Design the piece that fixes a strap-cutting head to a robot's flange, ISO 9409-1-50-7-M6. Measure from the flange's face, with z up across it, toward its dowel hole. The head hangs on a side plate lying 40 mm to the right of the axis as one looks at the face, held by four M6 at 28 mm in front of the face and z −74, −44, −14 and 14. A brace on top at z 36 takes two M5, 30 mm either side of the axis and also 28 mm out.

Up to 200 N may act across the head 390 mm in front of the face. The wrist folds until the flange's axis is 50° from the forearm, a cylinder 126 mm across whose axis meets the flange's 153 mm behind the face, and the tool can be turned to any angle while it does. 400 a year, in a wet and dusty hall.

Folding back is what shapes this piece. The plate has to reach z −88, so its corners lie 97 mm from the axis. Flat on the flange, a corner would come within 55 mm of the forearm's axis and hit its 63 mm radius. On a boss 20 mm high it passes at 70.

I mill plate and boss from one block of 6061: an 80 × 124 × 16 mm plate and a boss 63 mm across, like the flange. A 5 mm spigot centres it in the flange's 31.5 mm bore, seven M6 screws hold it and the eighth hole takes the dowel. The load makes 200 × 0.39 = 78 N m, or about 900 N on the worst screw, which is far below its preload.

At 16 mm the plate leaves 5 mm of metal either side of the M6 threads in its edge. They are 14 mm deep, which keeps their drill clear of the flange's screw holes.

CAD program (FreeCAD, mm):

```python
"""Head plate."""

import math
import FreeCAD as App
import Part
from FreeCAD import Vector

X, Y, Z = Vector(1, 0, 0), Vector(0, 1, 0), Vector(0, 0, 1)
PITCH = {3: 0.5, 4: 0.7, 5: 0.8, 6: 1, 8: 1.25, 10: 1.5, 12: 1.75, 16: 2, 20: 2.5}


class Holes:
    """A pattern of like holes. kind: clear (through), tapped (blind) or reamed."""

    def __init__(self, at, out, d, depth, kind="clear"):
        self.at = at
        self.out = out
        self.d = d
        self.depth = depth
        self.kind = kind

    @property
    def pitch(self):
        return PITCH[self.d]


def polar(r, degrees):
    return r * math.cos(math.radians(degrees)), r * math.sin(math.radians(degrees))


def clearance(m):
    return {3: 3.4, 4: 4.5, 5: 5.5, 6: 6.6, 8: 9, 10: 11, 12: 13.5, 20: 22}[m]


PIN_PLAY = 0.05
FLANGE_D = 63
FLANGE_PCD = 50
FLANGE_BORE = 31.5
FLANGE_PLACES = [polar(FLANGE_PCD / 2, 45 * k - 90) for k in range(8)]
HEAD_W, HEAD_PLATE_Y, HEAD_Z = 80, (20, 36), (-88, 36)  # it stands on a boss, so that its corners pass the wrist
SIDE_X = -HEAD_W / 2
HEAD_MIDDLE = sum(HEAD_PLATE_Y) / 2
SIDE_SCREWS = [(HEAD_MIDDLE, z) for z in (-74, -44, -14, 14)]
SIDE_THREADS = Holes([Vector(SIDE_X, y, z) for y, z in SIDE_SCREWS], -X, 6, 14, "tapped")
BRACE_THREADS = Holes([Vector(x, HEAD_MIDDLE, HEAD_Z[1]) for x in (-30, 30)], Z, 5, 10, "tapped")
HEAD_FACE = [Vector(x, HEAD_PLATE_Y[1], -y) for x, y in FLANGE_PLACES]
HEAD_SCREW_HOLES = Holes(HEAD_FACE[1:], Y, clearance(6), HEAD_PLATE_Y[1])
HEAD_PLATE_HOLES = [HEAD_SCREW_HOLES, Holes(HEAD_FACE[:1], Y, 6 + PIN_PLAY, HEAD_PLATE_Y[1], "reamed"), SIDE_THREADS, BRACE_THREADS]


def drill(shape, patterns):
    """Cuts hole patterns. A blind thread's tap drill goes three pitches deeper."""
    tools = []
    for h in patterns:
        for p in h.at:
            hole = Part.makeCylinder(h.d / 2, h.depth, p, -h.out)
            if h.kind == "tapped":
                hole = hole.fuse(Part.makeCylinder((h.d - h.pitch) / 2, h.depth + 3 * h.pitch, p, -h.out))
            tools.append(hole)
    return shape.cut(tools)


spigot, boss = FLANGE_BORE / 2 - 0.01, FLANGE_D / 2  # ISO 9409-1-50-7-M6
plate = Part.makeBox(
    HEAD_W,
    HEAD_PLATE_Y[1] - HEAD_PLATE_Y[0],
    HEAD_Z[1] - HEAD_Z[0],
    Vector(SIDE_X, HEAD_PLATE_Y[0], HEAD_Z[0]),
)
plate = plate.multiFuse([
    Part.makeCylinder(boss, HEAD_PLATE_Y[0], Vector(0, 0, 0), Y),
    Part.makeCylinder(spigot, 4.5, Vector(0, -4.5, 0), Y),
    Part.makeCone(spigot - 0.5, spigot, 0.5, Vector(0, -5, 0), Y),
]).removeSplitter()
plate = drill(plate, HEAD_PLATE_HOLES)

result = plate.removeSplitter()
Part.show(result)
```
